In a walking robot's hip, a gearmotor swings the leg's shaft through a pair of gears. This plate carries the shaft's outer bearing and the motor, and the gears run in front of it.

Positions are from the shaft's axis.
- Bearing: 8 x 16 x 5 mm.
- Motor: axis 24 mm below; head 26 mm across, pilot 14, three M2.5 threads on a 21 mm circle, one of them lowest. It comes from behind. Its shaft may bear 450 N at 13 mm from its face.
- Gears: 18 mm wide, starting 1 mm in front of the plate. They press up to 424 N across the motor's shaft.
- A 3 mm dowel, 10.3 mm above the axis, ends the leg's swing.
- The plate spans two side sheets, 30 mm apart, whose M3 screws lie 10.5 mm above and 39 below.
- Low mass; six a year.

The motor's shaft is the tight spot. On the back of a 6 mm plate, the motor would meet the gears' middle at 16 mm from its face: 424 x 16 = 6.8 N m, against an allowed 450 x 13 = 5.9. I sink the motor 3.5 mm into the plate. The distance falls to 12.5 mm and the moment to 5.3, and 2.5 mm of floor remains for the screws. Their heads are countersunk, clear of the gears.

The plate is milled from 6061-T6. Its 6 mm hold the 5 mm bearing and a 1 mm lip behind it, and give room for M3 threads in the edges, 8 mm deep. It is 30 mm wide to fill the gap between the sheets, and narrows to about 20 between bearing and motor to save mass. The dowel's hole is 2.98 mm, for a press fit.

CAD program (CadQuery, mm):

```python
"""Hip outer plate."""

from math import cos, radians, sin
import cadquery as cq

CLEAR = {2: 2.4, 2.5: 2.9, 3: 3.4, 4: 4.5}
PITCH = {2: 0.4, 2.5: 0.45, 3: 0.5, 4: 0.7, 6: 1, 8: 1}
SMALL_SINK_D = 5.8
LEAD_IN = 0.3
SEAT_GRIP = 0.005
HIP_CENTRES = 24
HIP_HEAD_D = 26
HIP_PILOT_D = 14
HIP_MOTOR_CIRCLE = 21
HIP_MOTOR_SUNK = 3.5
PLATE_T = 6
EDGE_THREAD = 8
CHEEK_GAP = 30
HIP_PLATE_TOP, HIP_PLATE_BOTTOM, HIP_PLATE_SCREWS = 14, -42.5, (10.5, -39)
HIP_WAIST = [(CHEEK_GAP / 2, -17, 4), (9, -9.5, 3.5), (CHEEK_GAP / 2, -2.5, 2)]  # it lightens the plate behind the gears
HIP_BEARING = (8, 16, 5)
HIP_LIP_D = 14
HIP_HEAD_HOLE = HIP_HEAD_D + 0.5
STOP_PIN_HOLE = 2.98
STOP_PIN_R = 10.3


def plate(corners, thickness):
    """A plate from (x, y, corner radius)."""
    body = cq.Workplane("XY").polyline([corner[:2] for corner in corners]).close().extrude(thickness)
    for x, y, radius in corners:
        body = body.edges("|Z").edges(cq.selectors.NearestToPointSelector((x, y, thickness / 2))).fillet(radius)
    return body


def turned(*points):
    """A piece that is turned about Z, from its half section (radius, z)."""
    return cq.Workplane("XZ").polyline(points).close().revolve(360, (0, 0), (0, 1))


def tap_drill_depth(size, thread):
    return thread + 4 * PITCH[size] + 0.5


def tapped(size, thread):
    """A blind tapped hole below z = 0: the thread, and the tap drill beyond it."""
    core, depth = (size - PITCH[size]) / 2, tap_drill_depth(size, thread)
    return turned((0, 0), (size / 2, 0), (size / 2, -thread), (core, -thread), (core, -depth), (0, -depth - 0.6 * core))


def seat(diameter, depth, grip=SEAT_GRIP):
    """A seat for a bearing or a hub below z = 0, with its lead-in."""
    r = (diameter - grip) / 2
    return turned((0, 0), (r + LEAD_IN, 0), (r, -LEAD_IN), (r, -depth), (0, -depth))


def round_about(centre, diameter, count, start=0):
    return [(centre[0] + diameter / 2 * cos(angle), centre[1] + diameter / 2 * sin(angle)) for k in range(count) for angle in [radians(start + 360 * k / count)]]


HIP_MOTOR_AT = (0, -HIP_CENTRES)
HIP_MOTOR_SCREWS, STOP_PIN_AT = round_about(HIP_MOTOR_AT, HIP_MOTOR_CIRCLE, 3, -90), (0, STOP_PIN_R)
HIP_PLATE_SIDE = [(CHEEK_GAP / 2, HIP_PLATE_BOTTOM, 1), *HIP_WAIST, (CHEEK_GAP / 2, HIP_PLATE_TOP, 1)]
HIP_PLATE = HIP_PLATE_SIDE + [(-x, y, radius) for x, y, radius in HIP_PLATE_SIDE[::-1]]


def hip_plate(bearing_size, lip):
    part = plate(HIP_PLATE, PLATE_T).faces(">Z").workplane(origin=(0, 0, PLATE_T)).hole(lip)
    bearing, hole = seat(*bearing_size[1:]), tapped(3, EDGE_THREAD)
    part = part.cut(bearing.translate((0, 0, PLATE_T)))
    for way in (-1, 1):
        side_hole = hole.rotate((0, 0, 0), (0, 1, 0), way * 90)
        for y in HIP_PLATE_SCREWS:
            part = part.cut(side_hole.translate((way * CHEEK_GAP / 2, y, PLATE_T / 2)))
    return part


result = (
    hip_plate(HIP_BEARING, HIP_LIP_D)
    .faces("<Z").workplane(origin=(*HIP_MOTOR_AT, 0))
    .cboreHole(HIP_PILOT_D, HIP_HEAD_HOLE, HIP_MOTOR_SUNK)
    .faces(">Z").workplane(origin=(0, 0, PLATE_T))
    .pushPoints(HIP_MOTOR_SCREWS)
    .cskHole(CLEAR[2.5], SMALL_SINK_D, 90)
    .faces(">Z").workplane(origin=(0, 0, PLATE_T))
    .pushPoints([STOP_PIN_AT])
    .hole(STOP_PIN_HOLE)
)
```
